- Guides the upper end of an upright steel shaft in an aluminium housing.
- Datum: the floor of the housing's seat, which faces down.
- Seat: 76 mm bore, open below, with a 1 mm chamfer at the 60.8 hole in its floor.
- Shaft: 60 mm journal; a 74 mm shoulder lies 16.5 below the floor and must not bind.
- Gear teeth turn further below, in grease.
- Motion: 96° swings, a few seconds each.
- Load: sideways knocks only. The gear's forces cancel, and the shaft's end thrust is taken elsewhere.
- The part must not turn in its seat.
- −20 to 80 °C; 500 a year.

With slow swings and little load, a plain acetal bush is enough. The wall between shaft and seat is nearly 8 mm, though, which would sink if moulded solid.

- Twelve curved recesses, 3.5 wide and 13 deep, thin it to walls of about 2 mm. They open upwards, away from the teeth, so the 3 mm floor faces the gear.
- It is moulded with stock, then turned inside and outside, because draft would spoil both fits.
- The outside is 76.1, a 0.1 press. That stops it turning at room temperature, but is gone by about 5 °C. At −20 °C acetal has shrunk some 0.26 more than the aluminium seat (76 × 87 × 10⁻⁶ × 40), so the press alone would leave the bush 0.16 loose and free to turn. The housing's designer is therefore asked for two 2.5 × 10 pins in the seat's floor, pressed 6 into blind holes 20° apart on a 68.2 circle. They stand 4 down, one in each end of the same recess, and let the bush turn by only about 0.5 either way.
- It is fitted straight from a freezer, because the press would grip it before it met the pins. At −20 °C it is 0.23 smaller than a seat at 20 °C (76 × 110 × 10⁻⁶ × 40 − 0.1), and can be turned by hand until it slips over them.
- The bore is turned to 60.35. Pressing closes it by about 0.12, which leaves some 0.23 on the 60 journal.
- At 16 high it leaves 0.5 above the shaft's shoulder. Growth to 80 °C takes about 0.1 of that.
- Edges are broken by 0.5 for entry.

The model, in CadQuery:

```python
"""Upper bearing. z = 0 is its lower end, toward the gear; its top, at z = 16, lies against the seat's floor."""

import math
import cadquery as cq

EDGE = 0.5  # edge break on machined pieces
BUSH_D = 76
BUSH_H = 16
BUSH_BORE, BUSH_PRESS = 60.35, 0.1  # the bore closes by 0.12 in its seat
RECESS_COUNT, RECESS_W, RECESS_ARC, RECESS_DEPTH = 12, 3.5, 20, 13  # two 2.5 pins in the seat's floor stand in the ends of one recess
MOULD_DRAFT = 1


def tan(degrees):
    return math.tan(math.radians(degrees))


def bush_moulding(stock=0):
    """The upper bearing as it is moulded; stock stands on its bore and its outside, which lean away from half its height."""
    outer, inner, lean = (BUSH_D + BUSH_PRESS) / 2 + stock, BUSH_BORE / 2 - stock, BUSH_H / 2 * tan(MOULD_DRAFT) if stock else 0
    bush = (
        cq.Workplane("XZ")
        .polyline([(inner + lean, 0), (outer - lean, 0), (outer, BUSH_H / 2), (outer - lean, BUSH_H), (inner + lean, BUSH_H), (inner, BUSH_H / 2)])
        .close()
        .revolve(360, (0, 0, 0), (0, 1, 0))
    )

    # recesses, facing away from the teeth
    middle, floor = (outer + inner) / 2, BUSH_H - RECESS_DEPTH
    half_top = RECESS_W / 2
    half_floor = half_top - RECESS_DEPTH * tan(MOULD_DRAFT)
    groove = (
        cq.Workplane("XZ")
        .polyline([(middle - half_floor, floor), (middle + half_floor, floor), (middle + half_top, BUSH_H), (middle - half_top, BUSH_H)])
        .close()
        .revolve(RECESS_ARC, (0, 0, 0), (0, 1, 0))
    )
    end = (
        cq.Workplane("XZ")
        .polyline([(middle - half_floor, floor), (middle, floor), (middle, BUSH_H), (middle - half_top, BUSH_H)])
        .close()
        .revolve(180, (middle, 0, 0), (middle, 1, 0))
    )
    far_end = end.mirror("XZ").rotate((0, 0, 0), (0, 0, 1), RECESS_ARC)
    recess = groove.union(end).union(far_end)
    for i in range(RECESS_COUNT):
        bush = bush.cut(recess.rotate((0, 0, 0), (0, 0, 1), i * 360 / RECESS_COUNT))
    return bush


bush = bush_moulding().edges("%CIRCLE").filter(lambda e: e.IsClosed()).chamfer(EDGE)

result = bush
```
